Two small ball bearings on a gripper's screw must be clamped together by their inner rings, with no end play, against a head at the far end. This part does it on the screw's M8 x 0.5 thread: its seat, the datum, bears on an inner ring of 8 mm bore and 10.6 mm outside, with a standing seal beyond that, and once fitted it must pass down through a 13.5 mm hole and turn there, with a slider rising to 2.4 mm below the seat. Running into the open stop may load it with an estimated 450 N; it is tightened on the bench, before the screw goes in, and 1,500 are used a year.

The room is a disc 13.5 mm across and 2.4 mm high, and the part has to be tightened with a spanner. A hexagon of 10 mm across flats is 11.5 mm over its corners, so it passes the hole with about 1 mm all round. At 2.2 mm high it stays 0.2 mm clear of the slider and has 4.4 turns of the fine thread.

I turn it from stainless 303 hexagon bar, so the flats need no milling. Thread and seat are cut in one chucking. The seat is then square to the thread and does not bend the screw when it is tightened.

The corners are turned away toward the seat, down to a circle of 10 mm. It therefore presses on the 10.6 mm ring only and cannot rub on the seal. Because it turns with the screw, it is secured with thread locker.

CAD program (CadQuery, mm):

```python
"""Locknut. M8 x 0.5, small enough to pass the 13.5 mm hole. Its top, at z = 2.2, is the seat, and is faced together with the thread. Origin in the middle of the underside."""

import math

import cadquery as cq

THRUST = (8, 16, 5)  # 688; full grip is a fifth of its static rating of 590 N
LOCKNUT_FLATS = 10
LOCKNUT_H = 2.2

cone = (
    cq.Workplane("XZ")
    .polyline(
        [
            (0, 0),
            (LOCKNUT_FLATS / 2 + LOCKNUT_H, 0),
            (LOCKNUT_FLATS / 2, LOCKNUT_H),
            (0, LOCKNUT_H),
        ]
    )
    .close()
    .revolve(360, (0, 0, 0), (0, 1, 0))
)

nut = (
    cq.Workplane("XY")
    .polygon(6, LOCKNUT_FLATS / math.cos(math.radians(30)))
    .extrude(LOCKNUT_H)
    .intersect(cone)
    .faces(">Z")
    .workplane(origin=(0, 0, LOCKNUT_H))
    .cskHole(THRUST[0], THRUST[0] + 0.2, 90)
)

result = nut
```
